- Drives a submarine model's rotor from a gearbox in the dry stern: 6 N m continuous, 14 N m peak, 1,200 rpm, up to 280 N of thrust. The after part runs in fresh water.
- Datum: the after face of the bearings.
- Forward of it: two bearings of 17 mm bore, together 24 mm; their M17 × 1 nut, 8.7 mm; a keyed coupling hub of 14 mm bore from 135 to 152. The gearbox's shaft begins at 165.
- Aft of it: a face seal for a 25 mm shaft, whose running face is at 30 and whose spring needs a stop at 51.5; a water-lubricated bush for 20 mm from 188 to 218; the rotor's sleeve, 16 mm bore with a 5 mm keyway, from 232 to 280, clamped by a washer and an M12 nut.
- A tail cap screws on the same M12 thread from 298 to 326. Its set screw bears at 330, and its hole ends at 339.
- One a year.

Every neighbour has to slide on, so the diameters fall from a collar towards both ends. The collar is 31 mm in diameter and 8 mm wide, and it is the stop for the seal's spring.

Forward come 25 mm for the seal, whose end is the bearings' shoulder, then 17, 15.5 and 14 mm. Aft come 20 mm through the bush, 16 for the rotor and M12. A 9 mm tip takes the set screw, clear of the thread.

The 16 mm seat ends 2 mm inside the rotor's sleeve, so the nut clamps the sleeve and not the shaft. Undercuts let both threads run out.

At 14 N m the 14 mm end, taken as the 11 mm that its keyseat leaves, sees 54 MPa in torsion. Its 16 mm key presses with 2 kN on 22 mm², about 91 MPa. Stainless 316 carries that and needs no coating in water. The shaft is 491 mm long, turned from both ends, with the two keyseats milled.

CAD program (build123d, mm):

```python
"""Shaft. Z points forward, and the after face of the bearings is at z = 400. From aft: a tip for the tail cap's set screw, M12, the rotor's seat, the tail journal, the seal's collar and its seat, whose end is the bearings' shoulder, M17 x 1, the coupling's seat."""

import math
from build123d import *

HOUSING_Y = 400
STATOR_SPIGOT = 16
CAN_Y = 545
CAN_SPIGOT = 48
BRACKET_SPIGOT = 3
BRACKET_T = 10
BRACKET_Y = CAN_Y + CAN_SPIGOT - BRACKET_SPIGOT
GEAR_Y = BRACKET_Y + BRACKET_T
CARTRIDGE_Y = HOUSING_Y - STATOR_SPIGOT
CARTRIDGE_L = 40
CARTRIDGE_FLANGE = 14
BEARING_BORE = 17
BEARING_W = 12
SHAFT_Y, SHAFT_THREAD_Y, SHAFT_TIP_D = 64, 76, 9
SHAFT_END = 555
SHAFT_D = 20
SEAL_BORE = 25
SEAL_L = 21.5
COUPLING_BORE = 14
COUPLING_L = 50
COUPLING_GAP = 15
ROTOR_Y = 120
ROTOR_SEAT = 16
HUB_SEAT_L = 48
PLAY = 0.02


def section(*corners, lead_in=0.5):
    """The half section (r, z) of a round piece. Square outside corners get a lead-in chamfer; a third number gives a corner its own."""
    ring = list(zip(corners[-1:] + corners[:-1], corners, corners[1:] + corners[:1]))
    sense = math.copysign(1, sum(a[0] * b[1] - b[0] * a[1] for a, b, _ in ring))
    points = []
    for before, here, after in ring:
        at = Vector(here[:2])
        back, on = (Vector(before[:2]) - at).normalized(), (Vector(after[:2]) - at).normalized()
        square = here[0] > 0 and abs(back.dot(on)) < 0.01 and on.cross(back).Z * sense > 0
        size = here[2] if len(here) > 2 else lead_in * square
        points += [at + back * size, at + on * size] if size else [at]
    return Face(Wire.make_polygon([(p.X, 0, p.Y) for p in points]))


def groove(r0, r1, z, width):
    revolve(section((r0, z), (r1, z), (r1, z + width), (r0, z + width), lead_in=0), Axis.Z, mode=Mode.SUBTRACT)


def keyseat(r, z, length):
    """The seat of a 5 mm parallel key (DIN 6885), 3 deep, on the +Y side of a shaft."""
    extrude(Plane((0, r - 3, z), x_dir=(0, 0, 1), z_dir=(0, 1, 0)) * stadium(length, 5), 4, mode=Mode.SUBTRACT)


def stadium(length, width):
    with BuildSketch() as slot:
        SlotOverall(length, width)
    return slot.sketch.face()


SEAL_Y, BEARINGS_Y = CARTRIDGE_Y - CARTRIDGE_FLANGE, CARTRIDGE_Y + CARTRIDGE_L - 2 * BEARING_W
SHAFT_NUT_Y = BEARINGS_Y + 2 * BEARING_W
KEY_L, ROTOR_KEY_L = 16, 40
SHAFT_HUB_Y = GEAR_Y - COUPLING_GAP - COUPLING_L
SHAFT_KEYS = [(ROTOR_SEAT / 2, ROTOR_Y + 25, ROTOR_KEY_L), (COUPLING_BORE / 2, SHAFT_HUB_Y + 1 + KEY_L / 2, KEY_L)]  # radius, station, length

seat, r, seal, journal, neck, end = ROTOR_SEAT / 2 - 0.01, SHAFT_D / 2 - PLAY, SEAL_BORE / 2, BEARING_BORE / 2, 7.75, COUPLING_BORE / 2 - 0.01
tip, hub, collar = SHAFT_TIP_D / 2, ROTOR_Y + HUB_SEAT_L, SEAL_Y - SEAL_L
with BuildPart() as shaft:
    revolve(section((0, SHAFT_Y), (tip, SHAFT_Y), (tip, SHAFT_THREAD_Y), (6, SHAFT_THREAD_Y + 1.5), (6, ROTOR_Y + 2), (seat, ROTOR_Y + 2), (seat, hub), (r, hub, 0.2), (r, collar - 8),
                    (seal + 3, collar - 8), (seal + 3, collar), (seal, collar), (seal, BEARINGS_Y), (journal, BEARINGS_Y), (journal, SHAFT_NUT_Y + 11), (neck, SHAFT_NUT_Y + 12),
                    (neck, SHAFT_HUB_Y, 0), (end, SHAFT_HUB_Y), (end, SHAFT_END), (0, SHAFT_END)), Axis.Z)
    groove(4.75, 6, ROTOR_Y - 1.15, 3.15)
    groove(7.7, journal, SHAFT_NUT_Y - 1, 2.65)
    for key in SHAFT_KEYS:
        keyseat(*key)

result = shaft.part
```
